Design the guard over a cable harness that runs up an open channel in the outer face of a robot's swinging arm. Passing parts and hands must not catch the cables.

- The channel is 58 mm wide and runs lengthwise through the datum, which is the centre of four M8 threads.
- The threads lie at ±59 mm across and ±104 mm along, each on a raised pad 24 mm across. All pads are level, 48 mm above the channel's floor.
- The harness is about 37 mm thick.
- Four user threads must stay free, on 28 mm faces centred at −92 and +100 mm across, −117 and +145 mm along.
- Other cable holders begin 142 mm below and 242 mm above the datum. They carry the harness 14 mm above the channel's floor.
- It must stand a 300 N push at its middle.
- Chips and dust; 3,000 a year.

The pads are level, so a flat sheet is enough and nothing needs bending. Laid straight on the pads, though, it would foul the harness, whose outer side the holders bring to 14 + 37 = 51 mm above the channel's floor, 3 mm beyond the pads. So a 6 mm steel spacer, 20 mm across, stands under the sheet at each screw. That puts the sheet's underside 48 + 6 = 54 mm above the floor, which leaves 3 mm of room. The spacers are welded on, so that none is left out when the guard is refitted. The sheet is laser-cut from 3 mm mild steel S235 and the spacers from 6 mm; they are deburred, welded and powder coated.

The sheet is 150 mm across. It covers the channel with 46 mm to spare on each side, yet stays 3 mm from the nearest user face. Its length of 256 mm leaves 24 mm beyond the screws, within the limits set by the other holders. Corners are rounded to 12 mm so that they do not snag. Four 9 mm holes through sheet and spacers take M8 screws 20 mm long, which reach 20 − 3 − 6 = 11 mm into the threads.

A 300 N push over the long span of 208 mm gives 15.6 N m. The section is 150 × 3² / 6 = 225 mm³, so the stress is about 70 MPa, under a third of yield. The middle gives by 300 × 208³ / (48 × 210,000 × 337.5) = 0.8 mm, so the sheet stays clear of the harness.

The model, in OpenSCAD:

```openscad
// Harness plate.

$fn = 96;

CLEARANCE = 9;  // for M8 socket screws
SHEET = 3;
ARM_PLATE = [150, 256];
CORNER_RADIUS = 12;
SPACER = [20, 6];  // diameter, height; welded under the sheet at each screw, to clear the harness
ARM_PLATE_BOLTS = [118, 208];  // spacing of the screws

start = SPACER[1];  // the pads' faces lie at z = 0
end = start + SHEET;
eps = 0.01;

module corners(length, width) {
    for (i = [-1, 1], j = [-1, 1])
        translate([i * length / 2, j * width / 2])
            children();
}

module centred(length, width, radius) {
    offset(r = radius)
        square([length - 2 * radius, width - 2 * radius], center = true);
}

difference() {
    union() {
        translate([0, 0, start])
            linear_extrude(SHEET)
                centred(ARM_PLATE[0], ARM_PLATE[1], CORNER_RADIUS);
        corners(ARM_PLATE_BOLTS[0], ARM_PLATE_BOLTS[1])
            cylinder(d = SPACER[0], h = SPACER[1] + eps);
    }
    corners(ARM_PLATE_BOLTS[0], ARM_PLATE_BOLTS[1])
        translate([0, 0, -eps])
            cylinder(d = CLEARANCE, h = end + 2 * eps);
}
```
